A robot's left lower leg has a metal spar on its outer side; this half shell covers it. Positions are from the knee axis: x outward from the robot's middle, y rearward, z up.
- Inner half: seam at x = 94.5. Two of its tongues, 2 mm thick, lie on the spar's rear edge over M3 threads at x = 100.5, (y, z) = (4, -142) and (1, -196).
- Spar: outer face at x = 118.5. A 20 mm cap sits on it, centred 3 mm below the knee axis.
- Thigh: folds 145 degrees inboard of x = 110.5, but its bulge, which dips into the shell's rear edge at full fold, needs room out to x = 114.5.
- Wheel: axis at z = -255; its 46 mm hub ends at x = 120, against the motor, whose fixed nose, also 46 mm, stands in the cover up to x = 119. A felt ring on the wheel, 46 x 54 mm, needs a face at x = 120 to rub on.
- The tyre starts at x = 125.
- Seams must stay flush; none of the cover's own screws may show from the side.
- 1,500 a year, dust and grit.

Two neighbours turn or swing close by, so the openings come first. The motor's nose gets a hole of 47.2 mm, 0.6 mm clear all round. The drum about it ends flat at x = 120 and leaves a land about 3 mm wide for the felt. A 20.4 mm hole lets the knee cap sit directly on the spar. Elsewhere the skin stops near x = 121, inboard of the tyre.

Fastening is from behind. Two 2 mm tongues lie on top of the inner half's, so each M3 screw grips both halves, 4 mm in all. The driver enters through 6.4 mm holes in the rear wall. Left open, these would let grit into the shell, so a soft push-in plug for a 6.4 mm hole in a 2 mm wall closes each. It may reach 8 mm in before it meets the screw's head, and pulls out to free the screw.

Screws alone would let one wall step out past the other along the seams, so four tabs, 6 mm wide and 3 mm long, reach behind the inner half's wall: three in front, one at the rear.

PC-ABS, moulded and painted, with 2 mm walls and 1.2 degrees of draft. Left solid, the raised edging at the knee would be 3.5 mm thick, and the lip below it 4 mm. Both could leave sink marks that show through the paint, so both are cored from inside to about 2 mm. A slide pin in the mould forms the way to each screw.

The part in build123d (millimetres):

```python
"""Left shank outer cover."""

import math
from bisect import bisect
from collections import namedtuple
from functools import cache
from itertools import accumulate
from build123d import *

SHANK_L = 255
PITCH = {2: 0.4, 2.5: 0.45, 3: 0.5, 4: 0.7, 6.35: 1.27}
CLEAR = {2: 2.4, 2.5: 2.9, 3: 3.4, 4: 4.5}
SUNK_HEAD = 2.24  # ISO 10642, in diameters
LEAD_IN = 0.4
SEAM = 0.2
DRAFT, SKIN_DRAFT, RIB_DRAFT = 1, 1.2, 0.6
BEARINGS = {"688": (8, 16, 5, 10.6), "6805": (25, 37, 7, 28.8), "6901": (12, 24, 6, 15.8), "6902": (15, 28, 7, 19.2)}  # bore, outside, width, over the inner ring
Skin = namedtuple("Skin", "rows low high parting run crown")  # low, high: radius and edge radius of the round ends; run: the length of the slope from the waist
LIMB_WALL = 2
EDGING_H = 1.5
EDGING_W = 4.5
SHANK = Skin(((-246, 70, 116, -20, 20, 12, 0, 0, 92, 2), (-235, 63, 117, -24, 24, 14, 7, 7, 88, 1), (-226, 64, 118, -24, 22, 14, 6, 6, 88, 1), (-217, 72, 118, -23, 19, 14, 2, 2, 90, 2), (-202, 77, 118, -23, 17, 14, 0, 0, 92, 2),
              (-175, 77, 118, -25, 18, 14, 0, 0, 92, 2), (-115, 74, 120, -30, 24, 15, 0, 0, 92, 3), (-60, 69, 121, -33, 27, 12, 0, 0, 92, 1), (-22, 68, 121, -31, 27, 5, 0, 0, 92, 0), (27.5, 68, 121, -27.5, 26.5, 4, 0, 0, 92, 0)),
             None, (27.5, 4), 94.5, 30, 1)
DRUM_R, DRUM_X, DRUM_EDGE = 31, (59, 120), 4  # the drum goes round the wheel's module
KNEE_LIP = Skin(((-44, 86, 103, -31, -10, 6, 0, 0, 92, 1), (-41, 77, 112, -36, -10, 9, 0, 0, 92, 1), (-35, 74, 115, -37, -10, 9, 0, 0, 92, 1), (-29, 74, 115, -35, -10, 8, 0, 0, 92, 1),
                 (-24, 75, 114, -30, -10, 7, 0, 0, 92, 1)), None, None, 94.5, 8, 1)
# The room in the lip, a wall of about 2 inside it
KNEE_LIP_ROOM = Skin(((-42.3, 87, 102, -30, -8, 5, 0, 0, 92, 1), (-39.7, 79, 110, -34.3, -8, 8, 0, 0, 92, 1), (-35.3, 76, 113, -34.9, -8, 8, 0, 0, 92, 1), (-30.2, 76, 113, -33.4, -8, 7, 0, 0, 92, 1),
                      (-25.4, 77, 112, -28.6, -8, 6, 0, 0, 92, 1)), None, None, 94.5, 8, 1)
KNEE_GAP = (86, 102)
KNEE_BEARINGS = ("6901", "6902")
SHANK_X, SHANK_GAP, SPAR_X, KNEE_CAP, KNEE_CAP_AT, KNEE_LIP_Z = (68, 121), (78.5, 110.5), 118.5, (20, 2.5), (0, -3), -38
SHANK_FIXINGS = ((100.5, 4, -142), (100.5, 1, -196))
SHANK_TABS = ((-125, -165, -205), (-168,))
RIM_HUB = (23, 9)


def polar(r, angle, centre=(0, 0)):
    return centre[0] + r * math.cos(math.radians(angle)), centre[1] + r * math.sin(math.radians(angle))


def belt(*wheels):
    """The face inside a belt laid anticlockwise round wheels (x, y, r); it passes outside a wheel of negative radius."""
    spans = []
    for (x0, y0, r0), (x1, y1, r1) in zip(wheels, wheels[1:] + wheels[:1]):
        out = math.degrees(math.atan2(y1 - y0, x1 - x0) - math.acos((r0 - r1) / math.hypot(x1 - x0, y1 - y0)))
        spans.append((polar(r0, out, (x0, y0)), polar(r1, out, (x1, y1)), out))
    edges = []
    for (x, y, r), (_, arrive, a), (leave, on, b) in zip(wheels, spans[-1:] + spans, spans):
        sweep = (b - a) % 360 if r > 0 else -((a - b) % 360)
        if r and 1e-4 < abs(sweep) < 359:
            edges.append(Edge.make_three_point_arc(arrive, polar(r, a + sweep / 2, (x, y)), leave))
        edges.append(Edge.make_line(leave, on))
    return Face(Wire(edges))


def disc(r, centre=(0, 0)):
    return Face(Wire([Edge.make_circle(r, Plane((*centre, 0)))]))


def rounded(width, height, r, centre=(0, 0)):
    """A rectangle with round corners; a slot if they meet."""
    corners = [(centre[0] + i * (width / 2 - r), centre[1] + j * (height / 2 - r), r) for i, j in ((1, -1), (1, 1), (-1, 1), (-1, -1))]
    return belt(*dict.fromkeys(corners))


def patch(x0, x1, y0, y1, r=0):
    return rounded(x1 - x0, y1 - y0, r, ((x0 + x1) / 2, (y0 + y1) / 2))


def polygon(*points):
    return Face(Wire.make_polygon(points))


def prism(face, z0, z1, plane=Plane.XY):
    return Solid.extrude(plane.offset(z0) * face, plane.z_dir * (z1 - z0))


def drafted(face, wide, narrow, plane=Plane.XY, angle=DRAFT):
    """A prism with a mould's draft between two heights; the face is its narrow end."""
    length = abs(narrow - wide)
    solid = Solid.extrude_taper(Face(face.outer_wire().offset_2d(length * math.tan(math.radians(angle)))), (0, 0, length), angle)
    return plane.offset(wide) * (solid if narrow > wide else solid.mirror(Plane.XY))


def rib(corners, root, tip, plane=Plane.YZ):
    """A moulded rib; the corners run anticlockwise round its tip."""
    edges = [(Vector(b) - Vector(a)).normalized().cross(Vector(0, 0, 1)) for a, b in zip(corners[-1:] + corners, corners)]
    grow = abs(tip - root) * math.tan(math.radians(RIB_DRAFT))
    foot = [Vector(p) + (m + n) * (grow / (1 + m.dot(n))) for p, m, n in zip(corners, edges, edges[1:] + edges[:1])]
    base, top = [plane.from_local_coords((p.X, p.Y, root)) for p in foot], [plane.from_local_coords((*p, tip)) for p in corners]
    sides = [polygon(*quad) for quad in zip(base, base[1:] + base[:1], top[1:] + top[:1], top)]
    return Solid(Shell([polygon(*base), polygon(*top), *sides])).fix()


def box_of(x0, x1, y0, y1):
    return [(x0, y0), (x1, y0), (x1, y1), (x0, y1)]


def slab(face, z0, z1, plane=Plane.XY, mode=Mode.ADD):
    """Extrudes a sketch from z0 to z1 above the plane."""
    extrude(plane.offset(z0) * face, z1 - z0, dir=plane.z_dir, mode=mode)


def pocket(face, z0, z1, plane=Plane.XY):
    slab(face, z0, z1, plane, Mode.SUBTRACT)


SIDE = Plane.YZ  # sketch (y, z), height x
REAR = Plane(origin=(0, 0, 0), x_dir=(-1, 0, 0), z_dir=(0, 1, 0))  # sketch (-x, z), height y


def chamfered(points):
    """A lathe profile of (r, z); a third number chamfers that corner."""
    out = []
    for before, (r, z, *c), after in zip(points[-1:] + points, points, points[1:] + points[:1]):
        toward = lambda p: tuple(u + (v - u) * c[0] / math.dist((r, z), p[:2]) for u, v in zip((r, z), p))
        out += [toward(before), toward(after)] if c else [(r, z)]
    return out


def section(points):
    return Plane.XZ * polygon(*chamfered(points))


Bore = namedtuple("Bore", "kind d at along depth")


def tap_drill_depth(hole):
    return hole.depth + 2 * PITCH[hole.d]


def drill(holes):
    def tool(hole):
        r, depth = (CLEAR[hole.d] if hole.kind in ("clear", "sunk") else hole.d) / 2, hole.depth
        mouth = {"sunk": SUNK_HEAD * hole.d / 2, "seat": r + LEAD_IN}.get(hole.kind)
        wall = [(mouth, 0), (r, mouth - r), (r, depth)] if mouth else [(r, 0), (r, depth)]
        if hole.kind == "tap":
            core, depth = r - PITCH[hole.d] / 2, tap_drill_depth(hole)
            wall += [(core, hole.depth), (core, depth)]
        return Plane(hole.at, z_dir=hole.along) * Solid.revolve(section([(0, 0), *wall, (0, depth)]), 360, Axis.Z)

    add([tool(hole) for hole in holes], mode=Mode.SUBTRACT)


def handed(make):
    """hand=-1 gives the mirrored piece for the right side."""
    left = cache(make)
    return lambda hand=1: left() if hand > 0 else mirror(left(), Plane.YZ)


def limb_ring(row, skin, way, past, share, lean):
    """Control points round one half of a limb, anticlockwise from one end of its parting to the other. share: what a round end leaves of draft and crown; lean: the draft of the ends."""
    z, x0, x1, y0, y1, r, front, back, waist, bevel = row
    depth, slope = abs((x1 if way > 0 else x0) - skin.parting), math.tan(math.radians(SKIN_DRAFT))
    flat = depth - min(1.7 * r, 0.75 * depth)
    start = min(skin.parting - waist, 0.7 * flat) if way < 0 else 0.3 * flat
    end = min(start + skin.run, start + 0.7 * (flat - start))
    along = [(d, min(max(d - start, 0) / min(skin.run, depth - start), 1)) for d in (-past, 0.5 * start, start, (start + end) / 2, end, flat, depth)]
    fall = lambda d, inboard: (slope * d + skin.crown * (max(d, 0) / depth) ** 2) * share + inboard * (way < 0)
    fore, aft = [(d, y0 + fall(d, front * w)) for d, w in along], [(d, y1 - fall(d, back * w)) for d, w in along]
    a, b = fore[-1][1], aft[-1][1]
    f = min(1.7 * r / share / (b - a), 0.36)
    fore[-1], aft[-1] = (depth - bevel, a + 0.4 * bevel * share), (depth - bevel, b - 0.4 * bevel * share)
    return [(skin.parting + way * d, y, z + lean * slope * d) for d, y in (*fore, *[(depth, a + (b - a) * t) for t in (f, 0.5, 1 - f)], *aft[::-1])][::way]


def barrel(row, radius, edge):
    """Rows that close a limb round an axis along X; a negative radius closes its top."""
    z, x0, x1, y0, y1, r, front, back, waist, bevel = row
    y, rows = (y0 + y1) / 2, []
    for angle in (6, 16, 27, 39, 52, 66, 81):
        f, u = math.sin(math.radians(angle)), abs(radius) * (1 - math.cos(math.radians(angle)))
        e = edge - math.sqrt(edge ** 2 - max(edge - u, 0) ** 2)
        rows.append(((z + math.copysign(u, radius), x0 + e, x1 - e, y + (y0 - y) * f, y + (y1 - y) * f, max(r - e / 2, 3), front * f, back * f, waist, bevel * f), f))
    return rows


def mix(rings, weights):
    return [[sum(v * w for v, w in zip(values, weights)) for values in zip(*points)] for points in zip(*rings)]


def extended(net):
    return [mix(net[:2], (2, -1)), *net, mix(net[-2:], (-1, 2))]


def evenly(net, step):
    """Rings at even steps along the smooth surface that a net of control rings spans."""
    net = extended(net)

    def at(s):
        k = min(int(s), len(net) - 4)
        t = s - k
        return mix(net[k:k + 4], ((1 - t) ** 3 / 6, t ** 3 / 2 - t * t + 2 / 3, (1 + 3 * t * (1 + t - t * t)) / 6, t ** 3 / 6))

    fine = [at(k / 4) for k in range(4 * (len(net) - 3) + 1)]
    run = [0, *accumulate(sum(map(math.dist, a, b)) / len(a) for a, b in zip(fine, fine[1:]))]
    last = max(round(run[-1] / step), 8)
    spots = [(min(bisect(run, s), len(run) - 1) - 1, s) for s in (run[-1] * i / last for i in range(last + 1))]
    return [at((k + (s - run[k]) / (run[k + 1] - run[k])) / 4) for k, s in spots]


def rise(rings, k):
    return mix((rings[min(k + 1, len(rings) - 1)], rings[max(k - 1, 0)]), (1, -1))


@cache
def limb(skin, way, wall=0):
    """The half of a limb outboard (way 1) or inboard (-1) of its parting, with its draft, or the room that a wall leaves in it. Both reach a little past the parting."""
    low = barrel(skin.rows[0], *skin.low) if skin.low else [(skin.rows[0], 1)]
    high = barrel(skin.rows[-1], -skin.high[0], skin.high[1])[::-1] if skin.high else [(skin.rows[-1], 1)]
    rows, (z0, *_), (z1, *_) = [*low, *((row, 1) for row in skin.rows[1:-1]), *high], skin.rows[0], skin.rows[-1]
    both = evenly([[p for side in (way, -way) for p in limb_ring(row, skin, side, 1 + wall / 2, share, (z0 + z1 - 2 * row[0]) / (z1 - z0))] for row, share in rows], min(5, (z1 - z0) / 22))
    rings, slope = [ring[:len(ring) // 2] for ring in both], way * math.tan(math.radians(SKIN_DRAFT))

    def inset(k):
        """Each side of the ring moves in by the wall, and so keeps its draft."""
        ring, up = [Vector(p) for p in rings[k]], [Vector(v) for v in rise(rings, k)]
        out = [(b - a).cross(u + v).normalized() for a, b, u, v in zip(ring, ring[1:], up, up[1:])]
        return [tuple(p - (m + n) * (wall / (1 + m.dot(n)))) for p, m, n in zip(ring, out[:1] + out, out + out[-1:])]

    if wall:
        end = lambda k, lean: [(x, y, rings[k][0][2] + lean * (wall + slope * (x - rings[k][0][0]))) for x, y, _ in inset(k)]
        rings = [end(0, 1), *map(inset, range(1, len(rings) - 1)), end(len(rings) - 1, -1)]

    def outline(ring):
        n, (first, last) = len(ring) - 1, mix(((ring[0], ring[-1]), (ring[1], ring[-2])), (2 / 3, 1 / 3))
        curve = Edge.make_bspline([tuple(p) for p in (ring[0], first, *ring[1:-1], last, ring[-1])], [0, 0, 0, *range(n + 1), n, n, n], 3)
        return Wire([curve, Edge.make_line(curve @ 1, curve @ 0)])

    return Solid.make_loft([outline(ring) for ring in rings])


TONGUE_T = 2
TONGUE_W = 10
TONGUE_PAST = 4.5
FIXING_GRIP = 4
KEY_HOLE_D = 6.4
RIB_T, TAB_W, TAB_L = 1.3, 6, 3


def side_of(skin, way):
    """All that lies outboard or inboard of the parting."""
    return prism(patch(*sorted((skin.parting, skin.parting + way * 120)), -90, 90), skin.rows[0][0] - 60, skin.rows[-1][0] + 60)


def side_wall(skin, way):
    return max(row[2] for row in skin.rows) + 1 if way > 0 else min(row[1] for row in skin.rows) - 1


@cache
def tab_faces(skin, heights):
    """The face of each tab, a little inside the inner half's wall: y, z, and the way to the wall."""
    found = []
    for way, z in [(way, z) for way, seam in zip((-1, 1), heights) for z in seam]:
        rays = [Axis((skin.parting - TAB_L, 0, z + dz), (0, 1, 0)) for dz in (-TAB_W / 2, TAB_W / 2)]
        wall = min(max(way * point.Y for point, _ in limb(skin, -1, LIMB_WALL).find_intersection_points(ray)) for ray in rays)
        found.append((way * round(wall - 0.15, 1), z, way))
    return found


def cover_ribs(skin, way, fixings, tabs):
    """What stands on a half's side wall: each tongue with a gusset to the rear wall, and the roots of the tabs."""
    ribs, root = [], side_wall(skin, way)
    for x, y, z in fixings:
        y, tip = (y + TONGUE_T, x + TONGUE_PAST) if way > 0 else (y, skin.parting)
        half, stem, back = TONGUE_W / 2, RIB_T / 2, y + TONGUE_T
        ribs.append(rib([(y, z - half), (back, z - half), (back, z - stem), (70, z - stem), (70, z + stem), (back, z + stem), (back, z + half), (y, z + half)], root, tip))
    return ribs + [rib(box_of(*sorted((y - side * RIB_T, side * 70)), z - TAB_W / 2, z + TAB_W / 2), root, skin.parting) for y, z, side in tab_faces(skin, tabs) if way > 0]


def key_holes(fixings):
    """The driver's ways to the screws; a soft push-in plug closes each."""
    return [Bore("spot", KEY_HOLE_D, (x, y + FIXING_GRIP, z), (0, 1, 0), 60) for x, y, z in fixings]


def seam(skin, way, fixings, tabs):
    """Trims the half that is being built at its parting, and adds the tongues' ends and the tabs."""
    add(side_of(skin, way), mode=Mode.INTERSECT)
    for x, y, z in fixings:
        front = y + TONGUE_T * (way > 0)
        slab(patch(front, front + TONGUE_T, z - TONGUE_W / 2, z + TONGUE_W / 2), x - TONGUE_PAST if way > 0 else skin.parting, x + TONGUE_PAST, SIDE)
        drill([Bore("clear", 3, (x, y, z), (0, 1, 0), FIXING_GRIP)])
    if way > 0:
        drill(key_holes(fixings))
        for y, z, side in tab_faces(skin, tabs):
            slab(polygon(*[(skin.parting - x, y - side * inward) for x, inward in ((0, 0), (TAB_L - 1, 0), (TAB_L, 0.3), (TAB_L, RIB_T), (0, RIB_T))]), z - TAB_W / 2, z + TAB_W / 2)


def edging(skin, way, gap, lip, radius, back, wall=0):
    """The raised band round a fork, or the room that a wall leaves in it: it runs over both cheeks and closes in a lip below them."""
    (x0, x1), foot = (gap[0] - EDGING_W + wall, gap[1] + EDGING_W - wall), lip + radius
    lip, radius = lip + wall, radius - wall
    outline = belt((-x0 - radius, foot + 0.3, radius), (-x0, 70, 0), (-x1, 70, 0), (radius - x1, foot + 0.3, radius), (-skin.parting, lip, 0))
    return limb(skin, way, wall - EDGING_H) & prism(outline, -60, back - wall, REAR)


AXLE = (0, -SHANK_L)
SHANK_HUB_X = KNEE_GAP[0] - 1 - BEARINGS[KNEE_BEARINGS[0]][2]


def knee_gaps(way):
    """What the thigh sweeps between the shank's cheeks; the lower part takes its bulge when the leg is folded."""
    start, cheek = SHANK.parting - way * 2, SHANK_GAP[way > 0]
    gap = drafted(belt((-5.5, 0, 40.7), (48, -92, 26.7), (70, 50, 8), (-50, 50, 8)), start, cheek, SIDE)
    return [gap.fillet(8, gap.faces().sort_by(Axis.X)[-(way > 0)].edges()), drafted(belt((42, -74, 28.7), (53, -106, 39.7)), start, cheek + way * 4, SIDE)]


def drum(way, wall=0):
    end, r = DRUM_X[way > 0] - way * wall, DRUM_R - wall - abs(DRUM_X[way > 0] - SHANK.parting) * math.tan(math.radians(DRAFT))
    cone = drafted(disc(r, AXLE), SHANK.parting - way * (1.5 + wall / 2), end, SIDE)
    return cone.fillet(DRUM_EDGE - wall, cone.faces().sort_by(Axis.X)[-(way > 0)].edges())


def shank_body(way, wall=0):
    return limb(SHANK, way, wall) + drum(way, wall)


def knee_floor(way):
    """Two ribs of the inner half close the knee's gap, and reach across to the spar; the wheel's cable is laid between them."""
    front = [(-18, -52.2), (-27.5, -39.9), (-28.6, -40.8), (-19.1, -53.1)]
    rear = [(12.4, -91.5), (-10.5, -61.9), (-11.6, -62.8), (11, -92), (10.5, -109), (13.8, -122), (15.1, -121.6), (11.9, -108.8)]
    return [rib(corners, side_wall(SHANK, way), SHANK_GAP[1] - 0.3) for corners in (front, rear)]


@cache
def shank_cover(way):
    cap_r, seat = KNEE_CAP[0] / 2 + SEAM, SHANK_X[0] + KNEE_CAP[1]
    pads = [*knee_floor(way), drafted(disc(cap_r + 1.6, KNEE_CAP_AT), 60, seat + 1.5, SIDE)] if way < 0 else []
    with BuildPart() as cover:
        add([shank_body(way), edging(SHANK, way, SHANK_GAP, KNEE_LIP_Z, 12, 12), limb(KNEE_LIP, way)])
        add((shank_body(way, LIMB_WALL) + edging(SHANK, way, SHANK_GAP, KNEE_LIP_Z, 12, 12, LIMB_WALL) + limb(KNEE_LIP_ROOM, way)).cut(*cover_ribs(SHANK, way, SHANK_FIXINGS, SHANK_TABS), *pads), mode=Mode.SUBTRACT)
        add(knee_gaps(way), mode=Mode.SUBTRACT)
        seam(SHANK, way, SHANK_FIXINGS, SHANK_TABS)
        if way > 0:
            pocket(disc(cap_r, KNEE_CAP_AT), SPAR_X - 1, 130, SIDE)
            pocket(disc(RIM_HUB[0] + 0.6, AXLE), 112, 130, SIDE)
        else:
            add([*[floor & side_of(SHANK, 1) for floor in knee_floor(way)], drafted(disc(7.6), seat + 1, SHANK_HUB_X, SIDE)])
            add(drafted(disc(6.15), 60, SHANK_HUB_X, SIDE), mode=Mode.SUBTRACT)
            pocket(disc(cap_r, KNEE_CAP_AT), 60, seat, SIDE)
    return cover.part


@handed
def make_shank_outer_cover():
    return shank_cover(1)


result = make_shank_outer_cover()
```
